Three of these keep the two side plates of a small winch reel parallel and at the right distance.

- The plates' inner faces are 34 mm apart. Facing seats in them are 7 mm across and 1.5 mm deep.
- An M3 screw comes through each plate from outside and reaches 7.5 mm past the bottom of the seat. It clamps with about 1 kN.
- The pillar's axis lies 33 mm from the spool's. The spool's flanges are 45 mm across, and a shell of 38.2 mm inner radius surrounds the reel.
- Rain and road dust get near it.
- The winches of a year's five robots take 120.

The distance between the seats' floors sets the length: 34 + 2 × 1.5 = 37 mm. The ends sit in the seats, so sideways loads pass through the pillar's edge and not through the M3 screws.

A plain bar turned from 6061-T6 does the job. Its diameter is 6.95 mm, which slips into the 7 mm seats, and the 0.3 mm end chamfers help it find them. It clears the spool's flange by 7 mm and the shell by 1.7 mm.

Each end has its own M3 thread, 9 mm deep for a screw that enters 7.5 mm. With the drill's run-out each hole is 11 mm deep, so 15 mm of solid bar remains in the middle. Round the thread the section is π/4 × (6.95² − 3²) = 31 mm², and 1 kN of clamping puts 32 MPa on it.

The pillars are anodised against the weather.

The model, in build123d:

```python
"""Reel pillar."""

from functools import cache
from build123d import *

INNER = 17
PILLAR_D, PILLAR_SEAT, PILLAR_THREAD = 7, 1.5, 9
PITCH = {2.5: 0.45, 3: 0.5, 4: 0.7, 5: 0.8, 6: 1}
RUN_OUT = 4  # pitches of drilled hole beyond a blind thread
EDGE = 0.3
UP = (Align.CENTER, Align.CENTER, Align.MIN)
CUT = Mode.SUBTRACT
OVER = Rot(180, 0, 0)


def rod(d, z0, z1, mode=Mode.ADD):
    with Locations((0, 0, z0)):
        Cylinder(d / 2, z1 - z0, align=UP, mode=mode)


def bore(d, z0, z1):
    rod(d, z0, z1, CUT)


def tapped(d, depth, run_out=RUN_OUT):
    """A blind thread down from the current place, with the tap drill's run-out."""
    bore(d, -depth, 0)
    bore(d - PITCH[d], -depth - run_out * PITCH[d], -depth)


def contour(*corners):
    """A turned outline from corners (diameter, z) or (diameter, z, chamfer), as (radius, z) points."""
    spots, points = [Vector(c[0] / 2, c[1]) for c in corners], []
    for k, corner in enumerate(corners):
        neighbours = (spots[k - 1], spots[(k + 1) % len(spots)]) if len(corner) > 2 else ()
        points += [spots[k] + (n - spots[k]).normalized() * corner[2] for n in neighbours] or [spots[k]]
    return [(p.X, p.Y) for p in points]


def half_section(points):
    with BuildSketch(Plane.XZ) as section:
        with BuildLine():
            Polyline(*points, close=True)
        make_face()
    return section.sketch


PILLAR_END = INNER + PILLAR_SEAT
PILLAR_SECTION = contour((0, -PILLAR_END), (PILLAR_D - 0.05, -PILLAR_END, EDGE), (PILLAR_D - 0.05, PILLAR_END, EDGE), (0, PILLAR_END))


@cache
def make_reel_pillar():
    with BuildPart() as pillar:
        revolve(half_section(PILLAR_SECTION), Axis.Z)
        with Locations(Pos(0, 0, PILLAR_END), OVER * Pos(0, 0, PILLAR_END)):
            tapped(3, PILLAR_THREAD)
    return pillar.part


result = make_reel_pillar()
```
